- Half of a split ball on which a pipe robot's end rolls; a 2.5 mm rubber tread is cured on it, to a finished radius of 32.5 mm.
- Datum: ball centre, along the cross axle.
- The neck between the halves needs the first 10.5 mm free.
- Two bearings 6 × 15 × 5 carry the half on the axle, at 11.5 to 16.5 mm and 21 to 26 mm, with a spacer between their inner rings.
- An M3 screw with a 7 mm washer holds the outer bearing's inner ring. Its head reaches to 28.2 mm and must not touch the pipe.
- Wall load up to 20 N on the whole ball, with sideways scrubbing that tries to peel the tread.
- Wet pipe. Four per robot, 40 a year; low mass matters.

All surfaces are round about the axle, so the core is turned from bar. It is nearly solid, about 22 cm³: some 25 g in PA6 against 60 g in aluminium, and the load is small.

The dome has a 30 mm radius, which leaves the 2.5 mm for the tread, and starts 11 mm from the centre, clear of the neck. Near the gap it ends in a cylinder of 26 mm radius, so the rubber is thicker there. Three grooves, 1.5 mm wide and at least 1.5 mm deep, lock the tread against peeling, so it doesn't hang on the bond alone.

Both bearings press into 14.96 mm seats, with a 13 mm lip between them. Nylon swells in water and may loosen its grip; the lip and the axle's screw then still keep the rings in place.

A 16 mm recess at the pole hides the screw head below the dome.

The model, in CadQuery:

```python
"""Ball core."""

import math
import cadquery as cq

PRESS = 0.02
LEAD_IN = 0.3
WHEEL_BEARING = (6, 15, 5)  # 696
BALL_R = 32.5
BALL_GAP = 22
TREAD = 2.5
BALL_FLAT = BALL_GAP / 2
CORE_RIM, BALL_RECESS, BALL_LIP = 26, 16, 13
KEYS_AT, KEY_WIDE, KEY_DEEP = (12.5, 19.5, 24.5), 1.5, 1.5  # the tread is cured into three grooves in the primed core
BALL_BEARINGS = (11.5, 21)
BALL_TOP = BALL_BEARINGS[1] + WHEEL_BEARING[2]


def key_floor(z):
    """A groove's radius; z is its wall toward the gap."""
    return min(math.sqrt((BALL_R - TREAD) ** 2 - (z + KEY_WIDE) ** 2), CORE_RIM) - KEY_DEEP


def ball_core():
    """The turned cap with its bearing seats, from the gap outward."""
    radius, recess = BALL_R - TREAD, BALL_RECESS / 2
    c, seat, inner = LEAD_IN, (WHEEL_BEARING[1] - 2 * PRESS) / 2, BALL_BEARINGS[0] + WHEEL_BEARING[2]
    return (
        cq.Workplane("XZ")
        .moveTo(seat + c, BALL_FLAT)
        .lineTo(CORE_RIM, BALL_FLAT)
        .lineTo(CORE_RIM, math.sqrt(radius**2 - CORE_RIM**2))
        .threePointArc(
            (radius * math.cos(math.pi / 4), radius * math.sin(math.pi / 4)),
            (recess, math.sqrt(radius**2 - recess**2)),
        )
        .lineTo(recess, BALL_TOP + 0.5)
        .lineTo(seat, BALL_TOP)
        .lineTo(seat, BALL_BEARINGS[1])
        .lineTo(BALL_LIP / 2, BALL_BEARINGS[1])
        .lineTo(BALL_LIP / 2, inner)
        .lineTo(seat, inner)
        .lineTo(seat, BALL_FLAT + c)
        .close()
        .revolve(360, (0, 0, 0), (0, 1, 0))
    )


result = ball_core()
for z in KEYS_AT:
    groove = cq.Workplane("XY", origin=(0, 0, z)).circle(BALL_R).circle(key_floor(z)).extrude(KEY_WIDE)
    result = result.cut(groove)
```
